This part joins two folding blades to a drone's motor. A flat cap closes it from above.

- Motor face: a 4 mm shaft stands 6 mm proud, with two M3 threads 12 mm apart about it. The screws come down through the cap.
- Blade hinges: 22 mm each side of the shaft, in line with those threads.
- Blade root: 4 mm thick, 14 mm wide, rounded about a 6.2 mm bore. A 0.25 mm washer lies on each side, and a wave washer above works at 0.5 mm height.
- Each cap end is held by an M3 screw on the hinge axis. Tightening it must not change the friction on the blade.
- Blades fold a little over 90 degrees either way, then stop.
- At 5,000 rpm each blade, about 17 g centred 114 mm out, pulls with 530 N.
- 960 a year.

The blade's pull sets the material. Each hinge is a 6 mm post, tapped M3 down its middle. Taken as a cantilever loaded 2.25 mm above the plate, it sees 530 x 2.25 / 19.9 = 60 MPa, which 7075-T6 carries with a wide margin for a load that comes and goes with every flight.

The posts are 5 mm high: 4 for the root, 0.5 for two washers and 0.5 for the wave washer. The cap seats on metal, so the wave washer alone sets the friction.

A boss between the posts, 29.6 x 8 mm and equally high, supports the cap where the motor screws clamp it. Its ends stand 0.2 mm from the side of a root that is folded square, so the blade turns slightly further and then stops on them.

The base is 3 mm thick and 14 mm wide, like the roots. The 4.03 mm bore centres it on the shaft. Posts, boss and holes are milled in one set-up, which keeps both hinges true to the bore; then the back is faced.

CAD program (FreeCAD, mm):

```python
"""Propeller bracket."""

import FreeCAD as App
import Part
from FreeCAD import Vector

M3 = 3
M3_CLEAR = 3.4
SHAFT_D = 4
PROP_SCREWS = 12
HINGE_R = 22
HINGE_D = 6
HUB_W = 14
HUB_T = 3
HUB_BOSS = (2 * HINGE_R - HUB_W - 0.4, 8)  # its ends stop the folded blades
ROOT_T = 4
BLADE_SHIM, WAVE_GAP = 0.25, 0.5  # the cap seats on its posts, and a wave washer, 0.8 high when free, presses each root with 24 N
HUB_GAP = ROOT_T + 2 * BLADE_SHIM + WAVE_GAP

r = HUB_W / 2
slot = Part.Wire([
    Part.LineSegment(Vector(-HINGE_R, -r, 0), Vector(HINGE_R, -r, 0)).toShape(),
    Part.Arc(Vector(HINGE_R, -r, 0), Vector(HINGE_R + r, 0, 0), Vector(HINGE_R, r, 0)).toShape(),
    Part.LineSegment(Vector(HINGE_R, r, 0), Vector(-HINGE_R, r, 0)).toShape(),
    Part.Arc(Vector(-HINGE_R, r, 0), Vector(-HINGE_R - r, 0, 0), Vector(-HINGE_R, -r, 0)).toShape(),
])
plate = Part.Face(slot).extrude(Vector(0, 0, HUB_T))

posts = [Part.makeCylinder(HINGE_D / 2, HUB_GAP, Vector(x, 0, HUB_T)) for x in (-HINGE_R, HINGE_R)]
boss = Part.makeBox(*HUB_BOSS, HUB_GAP, Vector(-HUB_BOSS[0] / 2, -HUB_BOSS[1] / 2, HUB_T))
boss = boss.makeFillet(1, [e for e in boss.Edges if e.BoundBox.ZLength > HUB_GAP / 2])
bracket = plate.multiFuse(posts + [boss]).removeSplitter()

holes = [
    Part.makeCylinder(d / 2, HUB_T + HUB_GAP + 2, Vector(x, 0, -1))
    for x, d in (
        (0, SHAFT_D + 0.03),
        (-PROP_SCREWS / 2, M3_CLEAR),
        (PROP_SCREWS / 2, M3_CLEAR),
        (-HINGE_R, M3),
        (HINGE_R, M3),
    )
]
bracket = bracket.cut(holes)

result = bracket
Part.show(result)
```
